This shaft carries the swinging frame of a sprue picker in front of its column and takes the drive from a crank behind. Datum: the front face of the front bearing; positive is rearward.

- Two ball bearings 40 × 68 × 15 mm, front faces at 0 and 72, with a 57 mm spacer tube between the inner rings.
- Frame bracket: rear face at -10, bore 30 mm, 26 mm from that face to the seat of its 44 mm end washer, keyway 8 mm wide.
- Crank plate: front face at 102, 12.7 mm thick, bore 30 mm, keyway 8 mm wide, also held by an end washer.
- Both keyways point the same way.
- The inner rings must be clamped, with the clamping secured against loosening.
- Loads: 17 kg centred 406 mm ahead of the datum; 754 N at the crank, 142 mm behind it; torque up to 66 N m, reversing.
- 400 a year.

Everything sits on one axis, so the shaft is turned from C45 and the keyways are milled in one clamping, which keeps frame and crank in line.

A 48 × 10 mm collar separates frame bracket and front bearing and is the shoulder for both. The bearing seats are 40.01 mm for a light press. Between them the shaft drops to 39.6 mm, so the front ring slides freely from one seat to the other.

Behind the rear seat come a relief and an M40 × 1.5 thread for a locknut, with a 6 mm groove for its tab washer. The nut clamps rings and spacer against the collar.

Both ends are 30 mm stubs, 25 and 12 mm long. Each ends 1 mm or less inside its hub, so the end washer, on an M10 screw, clamps the hub and not the shaft.

At the collar the weight bends the front stub with 66 N m, about 30 MPa with the keyway. The rear key carries 4.4 kN on 12 × 3 mm, 122 MPa.

The part in CadQuery (millimetres):

```python
"""Swing shaft. Along z from its front end; the keyways face +x."""

import math
import cadquery as cq

UP = (0, 0, 1)
DOWN = (0, 0, -1)
RIGHT = (1, 0, 0)


def end_of(steps, count=None):
    """Where the first so many (diameter, length) steps of a shaft end."""
    return sum(length for _, length in steps[:count])


PITCH = {2: 0.4, 3: 0.5, 4: 0.7, 5: 0.8, 6: 1, 8: 1.25, 10: 1.5, 12: 1.75, 20: 2.5}
KEY_W = 8
KEY_H = 7
KEY_SUNK = 4
LEAD = 0.5  # lead-in chamfers
TIGHT = 0.02
MAIN_BEARING = (40, 68, 15)
STUB_D = 30
COLLAR_D = 48
SHAFT_STEPS = [(STUB_D - TIGHT, 25), (COLLAR_D, 10), (40.01, 15), (39.6, 57), (40.01, 13), (37.6, 3), (40, 14), (STUB_D - TIGHT, 12)]  # M40 x 1.5 after the relief
SHAFT_L = end_of(SHAFT_STEPS)
FRONT_KEY_L, REAR_KEY_L, TAB_W, TAB_L, TAB_DEEP = 22, 16, 6, 31, 2.5
SHAFT_THREAD = (10, 22)


def revolved(points):
    """Turns a half section of (radius, z) points about the z axis."""
    return cq.Workplane("XZ").polyline(points).close().revolve(360, (0, 0), (0, 1))


def shaft_outline(steps, lead=LEAD):
    """(radius, z) along a stepped shaft from z = 0, with a lead-in on each corner that stands proud."""
    points, z = [], 0
    sizes = [0, *(d for d, _ in steps), 0]
    for k, (d, length) in enumerate(steps):
        start, end = (lead if d - other > 2 * lead + 0.3 and length > 3 else 0 for other in (sizes[k], sizes[k + 2]))
        points += [(d / 2 - start, z), (d / 2, z + start)] if start else [(d / 2, z)]
        z += length
        points += [(d / 2, z - end), (d / 2 - end, z)] if end else [(d / 2, z)]
    return points


def point_of(d):
    return d / 2 / math.tan(math.radians(59))


def tapped(d, depth):
    """A blind thread up from z = 0, drilled three pitches deeper."""
    pitch = PITCH[d]
    core, deep = round(d - pitch, 1), depth + 3 * pitch
    return revolved([(0, 0), (d / 2, 0), (d / 2, depth), (core / 2, depth), (core / 2, deep), (0, deep + point_of(core))])


def keyway(origin, way, length, height, width=KEY_W):
    """Along way, about its origin, with a square end there and a round one behind; cut towards +x."""
    end, side = length / 2, width / 2
    return (
        cq.Workplane(cq.Plane(origin, way, RIGHT))
        .moveTo(end, -side)
        .lineTo(end, side)
        .lineTo(side - end, side)
        .threePointArc((-end, 0), (side - end, -side))
        .close()
        .extrude(height)
    )


floor = STUB_D / 2 - KEY_SUNK
thread = tapped(*SHAFT_THREAD)

result = (
    revolved([(0, 0), *shaft_outline(SHAFT_STEPS), (0, SHAFT_L)])
    .cut(thread)
    .cut(thread.mirror("XY").translate((0, 0, SHAFT_L)))
    .cut(keyway((floor, 0, FRONT_KEY_L / 2), DOWN, FRONT_KEY_L, KEY_H))
    .cut(keyway((floor, 0, SHAFT_L - REAR_KEY_L / 2), UP, REAR_KEY_L, 2 * KEY_H))
    .cut(keyway((MAIN_BEARING[0] / 2 - TAB_DEEP, 0, SHAFT_L - TAB_L / 2), UP, TAB_L, KEY_H, TAB_W))  # for the MB8 washer's tab
)
```
